This panel covers the pump chamber of a pool robot and lets its water out. At 17 m³/h the jets must leave upward at about 2 m/s, since their thrust holds the robot on walls. No opening may be wider than 8 mm.

Datum: midplane x = 0, y = 0 midway between the axles (rear positive), z = 0 at 96 mm below them.

- Water rises within x = ±85, y = 65 to 163, and spreads back over the trim to y = 171.
- Posts: (±93, 152), recess floors at z = 233, the left (x = +93) with an 8.9 mm round recess, the right with one slotted along x, both 2.5 deep; (±74, 67), flat, at z = 240. Screws 4.2 x 13 from below.
- The lid meets it at y = 62, with its surface at z = 274 in the middle and 246.5 at x = ±109.5.
- Two lid arms, 11 wide, pass under that seam at x = ±59. Closed, their tops lie at about z = 245 just behind it. Fully open, they must stop at z = 258.5, pushing up with 90 N together.
- A trim lies below the rear edge, up to z = 239.6.
- Shoulder strips flank it, with their inner edges at x = ±110.4 by the seam, ±108 at y = 100 and ±104.5 at y = 150.

Sun, chlorine; 8,000 yearly.

At 17 m³/h, or 4.7 litres a second, a jet of about 2 m/s needs some 21 to 24 cm² of opening. I spread it over slots across the front of the top, ten on each flank and thirteen in the rear slope. None is wider than 6 mm. All point straight up, so plain blades in the mould's cavity form them.

ASA suits the sun and matches the other shells. The skin is 2.8 mm and carries on the lid's curve, with half of a 1.8 mm seam on this side.

A wall 2.4 mm thick hangs behind the seam. It keeps most of the pump's water from under the lid, and has two gaps for the arms. Above the closed arms these leave about 3.3 cm² open, against 22.5 cm² of slots, so up to 13% of the water can leak under the lid, and the jets slow from 2.1 to 1.8 m/s at worst. At 12 mm the gaps are wider than the 8 mm allowed; the closed lid covers them, but the open one bares them, and then only the pump's own finger guard is left. So the gaps must be narrowed to 8 mm, and the arms to 6 mm where they pass; at 45 N each, their necks then stay under 40 MPa, which glass-filled PBT bears. That leaves 2.2 cm² open above the closed arms, so at most 9% leaks and the jets keep 1.9 m/s. The model below still has the 12 mm gaps. The gaps end at z = 258.5, where the open arms push up into the plane of the wall, its stiff direction.

Four bosses meet the posts. Only the left rear one sits in a round recess, so the panel may shrink differently from its carrier. The first slot on each flank is centred at y = 74, which clears the front boss by 0.6 mm. At y = 72 it would cut 1.1 mm into the boss and leave only 1.6 mm beside the screw's hole.

The model, in CadQuery:

```python
"""Rear panel. Its front wall keeps most of the pump's water from under the lid, and stops the hinge arms."""

import math
import cadquery as cq

SKIN = 2.8  # wall of the outer shells
DRAFT, LEAST = 1, 0.6  # usual draft, and that of deep walls, bores and teeth
PILOT = 3.5
BOSS = 8.6
LID_SEAM_Y = 62
LID_LIP_Z = 199
DOME = [
    (-176, 201, (70, 194), (82, 191), (90, 188)),
    (-147, 222, (74, 216), (86, 213), (94.5, 210.5)),
    (-124, 236, (80, 229), (91, 225.5), (99, 222.5)),
    (-95, 249, (88, 239), (97, 235), (103, 232)),
    (-70, 257, (88, 247.5), (100, 240), (106.5, 236.5)),
    (-59, 260.5, (85, 251.5), (100, 242), (107.5, 238)),
    (-45, 264, (76, 257), (92, 241.5), (108.5, 240)),
    (-10, 270, (71, 263), (91, 245), (110, 243)),
    (25, 273, (68, 267), (89, 247), (110, 245)),
    (62, 274, (68, 269), (88, 249), (109.5, 246.5)),
    (110, 272, (67, 268), (87, 249), (106.5, 247)),
    (185, 267, (65, 265), (85, 247), (101, 244))]
LID_GAP = 1.8
SLOT_W, TOP_SLOTS, FLANK_SLOTS = 4.4, 17, 10
GATE_LAND = (109.3, 66.5, 240)
PANEL_BOSSES = [(74, 67, 240), (93, 152, 233)]
HINGE_X = 59
HINGE_Z = 258.5
HINGE_HUB = 6
PANEL_EDGE_Z = 240


def tan(degrees):
    return math.tan(math.radians(degrees))


def both(half):
    """A list of (x, ...) entries, then the same mirrored in x in reverse order: a closed, symmetric run."""
    return [*half, *[(-p[0], *p[1:]) for p in reversed(half) if p[0]]]


def outline(points, grow=0.0, z=0.0):
    """A closed wire through counter-clockwise corners (x, y) or (x, y, radius), moved outward by grow."""
    corners, edges, ends = [cq.Vector(p[0], p[1], z) for p in points], [], []
    for k, point in enumerate(points):
        a = (corners[k] - corners[k - 1]).normalized()
        b = (corners[(k + 1) % len(points)] - corners[k]).normalized()
        turn = math.atan2(a.cross(b).z, a.dot(b))
        out = cq.Vector(a.y + b.y, -a.x - b.x, 0).normalized()
        tip = corners[k] + out * (grow / math.cos(turn / 2))
        r = max(point[2] + math.copysign(1, turn) * grow, 0.3) if len(point) > 2 and point[2] else 0
        run = r * abs(math.tan(turn / 2))
        ends.append((tip - a * run, tip - out * math.copysign(r / math.cos(turn / 2) - r, turn), tip + b * run, r))
    for k, (start, middle, end, r) in enumerate(ends):
        if r:
            edges.append(cq.Edge.makeThreePointArc(start, middle, end))
        edges.append(cq.Edge.makeLine(end, ends[(k + 1) % len(ends)][0]))
    return cq.Wire.assembleEdges(edges)


def prism(points, start, end, draft=DRAFT, grow=0.0):
    """That outline from height start to end, narrowing toward end by draft."""
    return cq.Solid.makeLoft([outline(points, grow, start), outline(points, grow - abs(end - start) * tan(draft), end)], True)


def oblong(x0, x1, y0, y1):
    return [(x0, y0), (x1, y0), (x1, y1), (x0, y1)]


def rod(d, start, end, x, y, draft):
    """A rod of diameter d at start, narrowing toward end by draft."""
    height = end - start
    return cq.Solid.makeCone(d / 2, d / 2 - height * tan(draft), height, cq.Vector(x, y, start), cq.Vector(0, 0, 1))


def resample(stations, rows, places):
    """Rows of numbers at other stations, on curves through the given rows that never overshoot them."""
    steps = [b - a for a, b in zip(stations, stations[1:])]
    rates = [[(v - u) / h for u, v in zip(a, b)] for a, b, h in zip(rows, rows[1:], steps)]
    slopes = [rates[0], *([2 * p * q / (p + q) if p * q > 0 else 0 for p, q in zip(a, b)] for a, b in zip(rates, rates[1:])), rates[-1]]
    out = []
    for s in places:
        k = max(min(sum(s >= a for a in stations) - 1, len(steps) - 1), 0)
        t, h = (s - stations[k]) / steps[k], steps[k]
        out.append([(1 + 2 * t) * (1 - t) ** 2 * a + t * (1 - t) ** 2 * h * p + t * t * (3 - 2 * t) * b + t * t * (t - 1) * h * q
                    for a, b, p, q in zip(rows[k], rows[k + 1], slopes[k], slopes[k + 1])])
    return out


def spaced(a, b, count):
    return [a + (b - a) * k / (count - 1) for k in range(count)]


def sections(rows, places):
    """The runs of points that rows (station, points) give at those stations."""
    flat = resample([r[0] for r in rows], [[v for p in r[1] for v in p] for r in rows], places)
    return [[cq.Vector(r[k], r[k + 1], 0) for k in range(0, len(r), 2)] for r in flat]


def sculpt(rows, blends, inset, start, end, bottom, count):
    """A smooth solid along y under rows (y, [(x, z), ...] from right to left), inset below that surface.
    blends: how far each inner corner is rounded back; None makes it a crown from neighbour to neighbour."""
    places, wires = spaced(start, end, count), []
    for y, run, ahead, behind in zip(places, *(sections(rows, [p + d for p in places]) for d in (0, 0.5, -0.5))):
        lines = []
        for k in range(len(run) - 1):
            way = (run[k + 1] - run[k]).normalized()
            inward = cq.Vector(-way.y, way.x, 0)
            slope = (ahead[k] + ahead[k + 1] - behind[k] - behind[k + 1]).dot(inward) / 2
            lines.append((inward, inset * math.hypot(1, slope), way))
        moved = [run[0] + lines[0][0] * lines[0][1]]
        for k in range(1, len(run) - 1):
            (m, a, _), (n, b, _) = lines[k - 1], lines[k]
            moved.append(run[k] + (m * a + n * b) * (1 / (1 + m.dot(n))))
        moved.append(run[-1] + lines[-1][0] * lines[-1][1])
        moved[0] += lines[0][2] * ((bottom - moved[0].y) / lines[0][2].y)
        moved[-1] += lines[-1][2] * ((bottom - moved[-1].y) / lines[-1][2].y)
        moved = [cq.Vector(p.x, y, p.y) for p in moved]

        def back(k, step):
            blend, span = blends[k - 1], moved[k + step] - moved[k]
            if blend is None:
                return back(k + step, -step)
            shrink = inset * lines[k - 1][2].cross(lines[k][2]).z
            return moved[k] + span.normalized() * min(max(blend - shrink, 0.5), 0.42 * span.Length)

        edges, last = [], moved[0]
        for k in range(1, len(moved) - 1):
            if (back(k, -1) - last).Length > 1e-6:
                edges.append(cq.Edge.makeLine(last, back(k, -1)))
            last = back(k, 1)
            edges.append(cq.Edge.makeBezier([back(k, -1), moved[k], last]))
        edges += [cq.Edge.makeLine(last, moved[-1]), cq.Edge.makeLine(moved[-1], moved[0])]
        wires.append(cq.Wire.assembleEdges(edges))
    return cq.Solid.makeLoft(wires)


def tubes(bosses, d=BOSS, pilot=PILOT):
    """Screw bosses that rise from (x, y, z) into the shell above them."""
    return [rod(d, z, z + 32, x, y, -LEAST).cut(rod(pilot, z - 1, z + 33, x, y, LEAST)) for x, y, z in bosses]


def dome(inset, start, end):
    rows = [(y, both([(edge[0] + 0.9, edge[1] - 50), edge, foot, crest, (0, 2 * top - crest[1])])) for y, top, crest, foot, edge in DOME]
    return sculpt(rows, [2.5, 3, 6, None, 6, 3, 2.5], inset, start, end, 180, round((end - start) / 10))


def lid_under():
    """What lies below the lower edges of lid and rear panel."""
    side = [(-220, 150), (240, 150), (240, PANEL_EDGE_Z), (25, PANEL_EDGE_Z), (-45, 234), (-95, 225), (-124, 214), (-150, LID_LIP_Z), (-220, LID_LIP_Z)]
    return cq.Workplane("YZ", origin=(-300, 0, 0)).polyline(side).close().extrude(600).val()


def panel_body(inset):
    rear = [outline([(-130, 40), (130, 40), (130, y - 8), (0, y + 5, 900), (-130, y - 8)], -inset * 1.25, z) for y, z in ((184, 232), (151, 276))]
    return dome(inset, 55, 185).intersect(cq.Solid.makeLoft(rear, True))


def lid_seam():
    """What lies before the seam between lid and rear panel."""
    return prism(oblong(-130, 130, LID_SEAM_Y - 60, LID_SEAM_Y + LID_GAP / 2), 280, 170, LEAST, 0.1)


def grille_slots():
    """Outlet slots: across the top, on both flanks and, in the rear slope."""
    slots = [oblong(x - SLOT_W / 2, x + SLOT_W / 2, 72, 86 - max(abs(x) - 40, 0) * 0.8 - (x / 40) ** 2) for x in spaced(-54, 54, TOP_SLOTS)]
    for y in spaced(74, 131, FLANK_SLOTS):  # the first clears the front screw boss
        slots += [[(s * 73.5, y - 2), (s * 83, y - 1 + (y - 73) / 20), (s * 83, y + 3 + (y - 73) / 20), (s * 73.5, y + 2)][::s] for s in (1, -1)]
    slots += [oblong(x - 3, x + 3, 161, 171) for x in spaced(-54, 54, 13)]
    return cq.Compound.makeCompound([prism(slot, 276, 242, grow=0.2) for slot in slots])


def arm_gaps(start, end):
    """Where the hinge arms pass the walls under the lid's seam."""
    return [prism(oblong(s * HINGE_X - HINGE_HUB, s * HINGE_X + HINGE_HUB, 50, 70), start, end, LEAST, 0.3) for s in (1, -1)]


front_wall = prism(oblong(-120, 120, 40, LID_SEAM_Y + 3), PANEL_EDGE_Z, 280, -LEAST).cut(*arm_gaps(PANEL_EDGE_Z - 1, HINGE_Z))
inner = [*tubes(both(PANEL_BOSSES)), front_wall]
gate_land = cq.Workplane(cq.Plane(GATE_LAND, normal=(1, 0, tan(LEAST)))).rect(300, 300).extrude(20)

result = (
    cq.Workplane(obj=panel_body(0))
    .cut(panel_body(SKIN).cut(*inner))
    .cut(lid_under().cut(*inner))
    .cut(lid_seam())
    .cut(grille_slots())
    .cut(gate_land)
)
```
